- 200,000 a year, moulded without slides, walls from about 0.9 mm. Falls 0.75 m at 17.4 g.
- Job: cover a small quadcopter's electronics, hold down four motors, carry four removable guards.
- Datum: floor z = 0, rotor-square centre, nose −y; mm.
- Lower shell: seam z = 10; hollow sides (radius about 20) 11.3 (nose), 12.3 (tail), 11.8 out. Its straps stand 6.2 outward from motor axes, with eyes 4.2 wide, tops z = 11.1.
- Motors at (±19, ±19): 6 mm cans, tops z = 16. Propeller hubs, 3.1 mm, turn above z = 17; blades above z = 20.9.
- Guard tenons: 4.4 wide, 1.3 thick, inner radius 3.9 about the motor axis, z = 10.2 to 14.8, taper 0.6°; barb 0.35 proud at z = 11.
- Board top z = 13.3; 1.2 mm screws at (±10.2, ±8.8) reach z = 16.7.
- Tail: switch knob 1.3 wide at x = −3, travel 1.5; socket 4.25 wide, 3.4 tall, at x = 4.2. Under each, a tongue of the lower shell, about 4.6 wide, rises to z = 13.2 and closes the port below the board's top.

The shell has to reach every motor and still come straight out of a two-part mould. I use injection-moulded ABS, which stands knocks, with a 0.9 mm canopy wall.

Each arm ends in a collar. Its ring has a 6.1 mm bore to centre the can and a roof 0.2 mm above it. The roof's opening is about 4.5 mm, which leaves some 0.7 mm round the turning hub. Four windows in the ring are formed where the mould halves meet.

A pad on the collar's outer side holds the guard's slot, tapered like the tenon with 0.02 mm of play on each broad face, and a notch behind it catches the barb. Low on the pad a lug reaches 6.55 mm from the axis, 0.35 mm into the strap's eye.

Four bosses press on the board. Their 1.0 mm pilots run 0.6 mm past the screw tips. The tail ports are open to the seam, so they need no slide. The dome's crown, at z = 20, stays under the blades.

The part in FreeCAD (millimetres):

```python
"""Upper shell."""

import FreeCAD as App
import Part
from FreeCAD import Vector
from math import cos, hypot, radians, sin, sqrt, tan

ROTOR_XY = 19
ROTOR_R = hypot(ROTOR_XY, ROTOR_XY)
SEAM_Z = 10
WALL = 0.9  # the thinnest wall that ABS fills
DRAFT = 1
ROTORS = (("front left", 315, 55, -1), ("rear left", 45, -55, 1), ("rear right", 135, 41, -1), ("front right", 225, -59, 1))
ARM_END = (14.3, 17.7)  # where a flank meets its pod: along the flank, and out from the middle
ARM_TRIM_R = 24.5
FLANK_DRAFT = 1.5
NOSE, TAIL = (270, 11.3, 15), (90, 12.3, 45)
LEFT, RIGHT = (0, 11.8, 45), (180, 11.8, 45)
FLANKS = (NOSE, LEFT, TAIL, RIGHT)
CROWN_Z, DOME_R, CANOPY_EDGE_R = 20, 54, 1.8
ARM_BLEND_R = 0.5  # where an arm runs into its collar
MOTOR_D, CAN_L, CAP_OUT, MOTOR_Z = 6, 12, 1.2, 2.8
MOTOR_L = CAP_OUT + CAN_L
MOTOR_TOP = MOTOR_Z + MOTOR_L
COLLAR_R, SHOULDER_Z = 4.85, 14.8
RING_R, RING_TOP, RING_HOLE_R, RING_BORE_R = 3.9, 17.4, 2.25, MOTOR_D / 2 + 0.05
RING_ROOF = MOTOR_TOP + 0.2
WINDOW_W, WINDOW_ANGLES = 1.5, (68, 135, 225, 292)
PAD_W, PAD_R = 6.3, 6.1
CHEEK_R, CHEEK_TOP = 4.7, 17.2
LUG_W, LUG_R, LUG_TOP, LUG_LEAD = 3.8, PAD_R + 0.45, 10.9, 0.7
GUARD_REACH = 23
GUARD_APEX, GUARD_FLARE = -1.5, 23
TENON_W = 4.4
TENON_T = 1.3
TENON_DRAFT = 0.6
SLOT_R, SLOT_PLAY, SLOT_SIDE_PLAY, SLOT_LEAD = RING_R, 0.02, 0.05, 0.2
PAWL_W = 1.2
SLIT_W = 0.4
CATCH_Z = 11
CELL_T = 7.5
BED_Z = 2
CELL_PAD_FITTED = 1.5
CELL_Z = BED_Z + CELL_PAD_FITTED
BOARD_Z, BOARD_T = CELL_Z + CELL_T + CELL_PAD_FITTED, 0.8
BOARD_TOP = BOARD_Z + BOARD_T
SCREW_XY = (10.2, 8.8)
SCREW_L = 5
SCREW_Z = BOARD_Z - 0.8
PILOT_D = 1
UPPER_BOSS_R = 1.4
SCREWS = [(sx * SCREW_XY[0], sy * SCREW_XY[1]) for sx in (1, -1) for sy in (1, -1)]
SWITCH = (6.7, 2.6, 1.4)
SWITCH_TURN, SWITCH_DEEP = -8, 3.3  # square to the hollow tail, so that the knob stands 1 proud both off and on
KNOB = (1.3, 2.5, 0.8)
SWITCH_TRAVEL = 1.5
SOCKET_AT = (4.2, 7.5)
SOCKET = (4.25, 5.5, 3.4)
ORIGIN, UP = Vector(0, 0, 0), Vector(0, 0, 1)


def lean(height, angle=DRAFT):
    return height * tan(radians(angle))


def shift(x, y):
    return App.Placement(Vector(x, y, 0), App.Rotation())


def turn(angle):
    return App.Placement(ORIGIN, App.Rotation(UP, angle))


def placed(shape, place):
    return shape.transformed(place.toMatrix())


def pod(direction):
    """The place of the pod on the arm that points in that direction."""
    return turn(direction) * shift(ROTOR_R, 0)


BOSSES = [shift(x, y) * turn(0 if x > 0 else 180) for x, y in SCREWS]
PODS = [pod(direction) for _, direction, _, _ in ROTORS]


def turned(*outline):
    """A ring or disc about Z from its outline (radius, z)."""
    points = [Vector(radius, 0, z) for radius, z in outline]
    return Part.Face(Part.makePolygon(points + points[:1])).revolve(ORIGIN, UP, 360)


def drafted(width, z, draft):
    """A band seen along X: it has its width at height z, and narrows upward by the draft."""
    low, high = (width / 2 - lean(level - z, draft) for level in (0, RING_TOP))
    points = [Vector(0, -low, 0), Vector(0, low, 0), Vector(0, high, RING_TOP), Vector(0, -high, RING_TOP)]
    return Part.Face(Part.makePolygon(points + points[:1]))


def strip(ring, width, z=0, draft=0):
    """The part of a ring that lies toward +X, within a width."""
    band = drafted(width, z, draft).extrude(Vector(ROTOR_XY, 0, 0))
    # The half turn keeps the ring's seam out of the strip
    return ring.rotated(ORIGIN, UP, 180).common(band)


def flank_radius(waist):
    along, out = ARM_END
    return (along**2 + (out - waist) ** 2) / (2 * (out - waist))


def flank_place(flank):
    """The upright axis about which a flank curves."""
    direction, waist, _ = flank
    return turn(direction) * shift(waist + flank_radius(waist), 0)


SWITCH_PLACE = App.Placement(flank_place(TAIL).Base, App.Rotation(UP, SWITCH_TURN)) * shift(0, -flank_radius(TAIL[1]) - SWITCH_DEEP)
PORTS = ((SWITCH_PLACE * shift(0, SWITCH_DEEP), KNOB[0] + SWITCH_TRAVEL + 2, BOARD_TOP + SWITCH[2] + 0.6),
         (shift(SOCKET_AT[0], TAIL[1]), SOCKET[0] + 0.6, BOARD_TOP + SOCKET[2] + 0.3))  # (place, width, top)


def flank_at(flank, height, inset=0):
    """A flank's radius at a height from the seam; it leans in up the canopy."""
    _, waist, lean_r = flank
    return flank_radius(waist) + lean_r * cos(radians(FLANK_DRAFT)) - sqrt((lean_r - inset) ** 2 - (height + lean_r * sin(radians(FLANK_DRAFT))) ** 2)


def flank_cut(flank, inset):
    """The hollow of one flank."""
    start, middle, end = [Vector(flank_at(flank, height, inset), 0, SEAM_Z + height) for height in (-2, 5, 10.5)]
    arc = Part.Arc(start, middle, end).toShape()
    rest = Part.makePolygon([end, Vector(0, 0, end.z), Vector(0, 0, start.z), start])
    hollow = Part.Face(Part.Wire([arc] + rest.Edges)).revolve(ORIGIN, UP, 360)
    return placed(hollow, flank_place(flank))


def flank_edges(part, flat_z):
    """The edges along which a body's skin meets its four flanks."""
    return [edge for edge in part.Edges
            if edge.CenterOfMass.z > flat_z + 0.1 and hypot(edge.CenterOfMass.x, edge.CenterOfMass.y) < 20]


def canopy(inset=0):
    """The upper body as a solid, or the room inside it."""
    dome = Part.makeSphere(DOME_R - inset)
    # The poles and the seam of the sphere lie away from the crown
    dome.Placement = App.Placement(Vector(0, 0, CROWN_Z - DOME_R),
                                   App.Rotation(Vector(1, 0, 0), 90) * App.Rotation(Vector(0, 1, 0), 90))
    part = dome.common(Part.makeCylinder(ARM_TRIM_R, CROWN_Z, Vector(0, 0, SEAM_Z)))
    for flank in FLANKS:
        part = part.cut(flank_cut(flank, inset))
    return part.makeFillet(CANOPY_EDGE_R - inset, flank_edges(part, SEAM_Z))


def guard_plan(inset, z):
    """The wedge of a guard, seen from above."""
    apex, far = GUARD_APEX + inset / sin(radians(GUARD_FLARE)), GUARD_REACH
    half = lean(far, GUARD_FLARE)
    return Part.makePolygon([Vector(apex, 0, z), Vector(apex + far, -half, z), Vector(apex + far, half, z), Vector(apex, 0, z)])


def tenon(bottom, top, play=0, side_play=0):
    """A guard's tenon, curved about the motor; with play, the collar's slot for it. Its outer face flares into the shoulder."""
    inner, outer, ease = SLOT_R - play, SLOT_R + TENON_T + play, lean(SHOULDER_Z - bottom, TENON_DRAFT)
    return strip(turned((inner + ease, bottom), (outer - ease, bottom), (outer, SHOULDER_Z - SLOT_LEAD), (outer + SLOT_LEAD, SHOULDER_Z), (outer + SLOT_LEAD, top),
                        (inner - lean(top - SHOULDER_Z, TENON_DRAFT), top)), TENON_W + 2 * side_play, SHOULDER_Z, -TENON_DRAFT)


def collar():
    """The outside of a collar: barrel, ring, the pad that takes the guard, and the latch lug."""
    barrel = turned((0, SEAM_Z), (COLLAR_R, SEAM_Z), (COLLAR_R - lean(SHOULDER_Z - SEAM_Z), SHOULDER_Z), (RING_R, SHOULDER_Z),
                    (RING_R - lean(RING_TOP - SHOULDER_Z, 2), RING_TOP), (0, RING_TOP))
    barrel = barrel.rotated(ORIGIN, UP, 38)  # the seam is buried in the pad and its cheek
    rims = [edge for edge in barrel.Edges
            if isinstance(edge.Curve, Part.Circle) and edge.CenterOfMass.z > SEAM_Z + 0.1 and abs(edge.Curve.Radius - RING_R) > 0.01]
    barrel = barrel.makeFillet(0.3, rims)
    pad = strip(turned((RING_BORE_R, SEAM_Z), (PAD_R, SEAM_Z), (PAD_R - lean(SHOULDER_Z - SEAM_Z, 0.6), SHOULDER_Z), (CHEEK_R, SHOULDER_Z),
                       (CHEEK_R - lean(CHEEK_TOP - SHOULDER_Z, 3), CHEEK_TOP), (RING_BORE_R, CHEEK_TOP)), PAD_W, SEAM_Z, 0.6)
    guard = Part.makeLoft([guard_plan(-0.05, SHOULDER_Z), guard_plan(-0.05 - lean(RING_TOP - SHOULDER_Z), RING_TOP)], True, True)
    lug = strip(turned((COLLAR_R, SEAM_Z - LUG_LEAD), (PAD_R, SEAM_Z - LUG_LEAD), (LUG_R, SEAM_Z), (LUG_R, LUG_TOP), (COLLAR_R, LUG_TOP)), LUG_W)
    part = barrel.fuse(pad.cut(guard)).removeSplitter()
    part = part.fuse(lug).removeSplitter()
    return part.cut(tenon(SEAM_Z, RING_TOP, SLOT_PLAY, SLOT_SIDE_PLAY)).removeSplitter()


def collar_room():
    """The inside of a collar: bore, motor seat, the hub's opening and four windows."""
    bore, roof = COLLAR_R - WALL, SHOULDER_Z - WALL
    part = turned((0, SEAM_Z), (bore, SEAM_Z), (bore - lean(roof - SEAM_Z), roof), (RING_BORE_R + 0.3, roof), (RING_BORE_R + lean(RING_ROOF - roof, 0.6), roof + 0.3),
                  (RING_BORE_R, RING_ROOF), (RING_HOLE_R, RING_ROOF), (RING_HOLE_R - lean(RING_TOP - RING_ROOF), RING_TOP), (0, RING_TOP))
    part = part.rotated(ORIGIN, UP, WINDOW_ANGLES[1])  # the seam falls in a window
    # Wall behind the guard's slot, with a notch in which the barb catches
    part = part.cut(strip(turned((RING_BORE_R + 0.25, SEAM_Z), (COLLAR_R, SEAM_Z), (COLLAR_R, SHOULDER_Z), (RING_BORE_R, SHOULDER_Z), (RING_BORE_R + 0.045, SEAM_Z + 0.3)),
                          TENON_W + 1.4, roof, -DRAFT))
    part = part.fuse(strip(turned((0, SEAM_Z), (SLOT_R + 0.2, SEAM_Z), (SLOT_R + 0.15, CATCH_Z), (0, CATCH_Z)), PAWL_W + SLIT_W, CATCH_Z, DRAFT)).removeSplitter()
    # The bore runs on upward through each window
    window = strip(turned((0, SEAM_Z), (bore + 0.05, SEAM_Z), (bore + 0.05 - lean(RING_ROOF - SEAM_Z, 0.6), RING_ROOF), (0, RING_ROOF)), WINDOW_W, RING_ROOF, DRAFT)
    return part.fuse([placed(window, turn(angle)) for angle in WINDOW_ANGLES]).removeSplitter()


def upper_outside():
    outside = collar()
    part = canopy().fuse([placed(outside, place) for place in PODS]).removeSplitter()
    # The edges where the arms meet their collars
    blends = [edge for edge in part.Edges
              if edge.CenterOfMass.z > SEAM_Z + 0.1 and 20 < hypot(edge.CenterOfMass.x, edge.CenterOfMass.y) < 24]
    return part.makeFillet(ARM_BLEND_R, blends)


def port_plan(width, depth, z):
    x, y = width / 2, depth / 2
    return Part.makePolygon([Vector(-x, -y, z), Vector(x, -y, z), Vector(x, y, z), Vector(-x, y, z), Vector(-x, -y, z)])


def upper_room():
    """All that the upper shell is hollowed by."""
    part = canopy(WALL)
    # Screw bosses, with 0.6 of room over each tip
    pilot_top = SCREW_Z + SCREW_L + 0.6
    boss = turned((0, BOARD_TOP), (UPPER_BOSS_R, BOARD_TOP), (UPPER_BOSS_R + lean(CROWN_Z - BOARD_TOP), CROWN_Z), (0, CROWN_Z))
    pilot = turned((0, BOARD_TOP), (PILOT_D / 2 + 0.2, BOARD_TOP), (PILOT_D / 2, BOARD_TOP + 0.2), (PILOT_D / 2, pilot_top), (0, pilot_top))
    part = part.cut([placed(boss, place) for place in BOSSES])
    part = part.fuse([placed(pilot, place) for place in BOSSES]).removeSplitter()
    inside = collar_room()
    part = part.fuse([placed(inside, place) for place in PODS]).removeSplitter()
    # Ports for the switch and the charge socket, open to the seam
    for place, width, top in PORTS:
        ease = 2 * lean(top - SEAM_Z)
        port = Part.makeLoft([port_plan(width + ease, 4, SEAM_Z), port_plan(width, 4 - ease, top)], True, True)
        part = part.fuse(placed(port, place)).removeSplitter()
    return part


result = upper_outside().cut(upper_room()).removeSplitter()
Part.show(result)
```
